A robot cleaner has one square key in its top panel, and a thin frame round the key must glow when lamps below it are lit. Measured down from the panel's top face, the panel is 2.2 mm thick, its opening is 33.1 mm square with 6 mm corners, and the shell's deck lies at 4 mm, with an opening 36.6 mm square. The lamps stand on a board at 11 mm. The key is 29.5 mm square with 4.25 mm corners, moves freely inside the frame, and has a flange 32.2 mm square whose top lies at 3.65 mm and must be stopped from rising out. A thumb may press on the frame with 20 N. 50,000 are needed a year, for indoor use.

The frame has to carry light, fill the gap between panel and key, and keep the key in. I mould it in polycarbonate, tinted dark so that it hides the inside when the lamps are off.

The upper part is 33 mm square, 0.05 mm a side smaller than the opening, and ends flush with the panel. Its hole is 29.8 mm square, which leaves the key about 0.15 mm a side and shows a glowing line 1.6 mm wide.

Below the panel a flange 1.1 mm thick spreads to 36 mm square. It gives about 180 mm² for bonding to the panel's underside, so a 20 N thumb loads the bond with 20 / 180 = 0.11 MPa on average. The flange's underside lies at 3.3 mm, so the key can rise 0.35 mm before it meets it. Lamp light enters the flange's outer border, which the key's flange leaves uncovered.

The part in OpenSCAD (millimetres):

```openscad
/*
Light guide.

z runs upward, and the panel's top face lies at z = 82. The key's middle is at x = 0, y = 112, and its sides stand at 45 degrees to x and y.
*/

$fn = 96;

DRAFT = 0.6;
SKIN = 2.2;
TOP_Z = 82;
DECK_Z = 78;
LID_UNDER = TOP_Z - SKIN;
BUTTON_Y = 112;
BUTTON = 33;
BUTTON_R = 6;
GUIDE_W = 1.6;
eps = 0.01;

// The key's outline from z0 up to z1, grown by grow0 at the bottom and grow1 at the top.
module button_pad(z0, z1, grow0, grow1) {
    c = BUTTON / 2 - BUTTON_R;
    translate([0, BUTTON_Y, z0])
        rotate([0, 0, 45])
            hull()
                for (x = [-c, c], y = [-c, c])
                    translate([x, y, 0])
                        cylinder(h = z1 - z0, r1 = BUTTON_R + grow0, r2 = BUTTON_R + grow1);
}

// The opening narrows downward by the draft angle.
module pocket() {
    button_pad(DECK_Z, TOP_Z + eps,
               -GUIDE_W - (TOP_Z - DECK_Z) * tan(DRAFT),
               -GUIDE_W + eps * tan(DRAFT));
}

module guide() {
    difference() {
        union() {
            button_pad(LID_UNDER - eps, TOP_Z, 0, 0);
            button_pad(LID_UNDER - 1.1, LID_UNDER, 1.5, 1.5);
        }
        pocket();
    }
}

guide();
```
